- Holds a servo motor upright under a robot's waist cap and lets it shift to tighten a toothed belt.
- Datum: motor axis, cap's flat underside at zero.
- Motor below: 80 mm square, 104 mm over its corners, pilot 70 mm x 3 mm, four M6 threads on a 90 mm circle, mass 2.8 kg.
- Its pulley, 50 mm across, passes up through this part.
- The cap lies flat on the part, so nothing may stand above zero. It can take M6 threads outside a 34 mm radius, except toward the waist axis, where the belt runs.
- The part sits in a round opening of 126 mm and needs 1 mm of travel each way along the belt.
- Belt pull: 300 N at the motor's peak.
- Screws are reached from below, past the motor.
- Required: 150 a year.

A round disc suits a round opening, and the lathe makes it in one setting with its bore. At 122 mm it has 2 mm of room all round, twice the travel needed. The 70.02 mm bore centres the motor and lets the pulley through.

The motor's four screws are countersunk, since the cap lies on that face. In 8 mm of 6061 the heads sink fully, and an M6 x 16 screw still has 8 mm of thread in the motor.

The other four holes fix the disc to the cap. They are 8 mm for M6 screws, which gives the 1 mm each way. I put them 17 mm from the axis along the belt and 49 mm across it, beyond the motor's flat sides, where a 12 mm washer clears the motor by 3 mm and a key can reach the head from below.

The model, in OpenSCAD:

```openscad
// Waist motor plate. Origin on the motor's axis, in the face that the motor meets; the cap's underside is at z = 8.

$fn = 192;

CLEAR_6 = 6.6;
SINK = 2.24;  // ISO 10642 head, in diameters
EDGE = 0.5;  // lead-in chamfer
PLAY = 0.02;  // the bore is so much wider than the motor's pilot
MOTOR_PILOT = 70;
MOTOR_CIRCLE = 90;

ADAPTER_D = 122;
ADAPTER_T = 8;
ADAPTER_SCREWS = [for (x = [-17, 17], y = [-49, 49]) [x, y]];
BAY_SLIDE = 1;
ADAPTER_HOLE = 6 + 2 * BAY_SLIDE;

eps = 0.01;

// A turned ring with its square corners chamfered.
module ring(bore, d, t, edge = EDGE) {
    wall = (d - bore) / 2;
    rotate_extrude()
        translate([bore / 2, 0])
            hull() {
                translate([edge, 0]) square([wall - 2 * edge, t]);
                translate([0, edge]) square([wall, t - 2 * edge]);
            }
}

// A through hole down from z = 0, with a 90 degree countersink.
module countersink_hole(r, sink_r, depth) {
    translate([0, 0, -depth - eps])
        cylinder(r = r, h = depth + 2 * eps);
    translate([0, 0, r - sink_r])
        cylinder(r1 = r, r2 = sink_r + eps, h = sink_r - r + eps);
}

module motor_holes() {
    for (k = [0:3])
        rotate([0, 0, 45 + 90 * k])
            translate([MOTOR_CIRCLE / 2, 0, 0])
                children();
}

difference() {
    ring(MOTOR_PILOT + PLAY, ADAPTER_D, ADAPTER_T);
    for (p = ADAPTER_SCREWS)
        translate([p[0], p[1], -eps])
            cylinder(d = ADAPTER_HOLE, h = ADAPTER_T + 2 * eps);
    translate([0, 0, ADAPTER_T])
        motor_holes()
            countersink_hole(CLEAR_6 / 2, SINK * 3, ADAPTER_T);
}
```
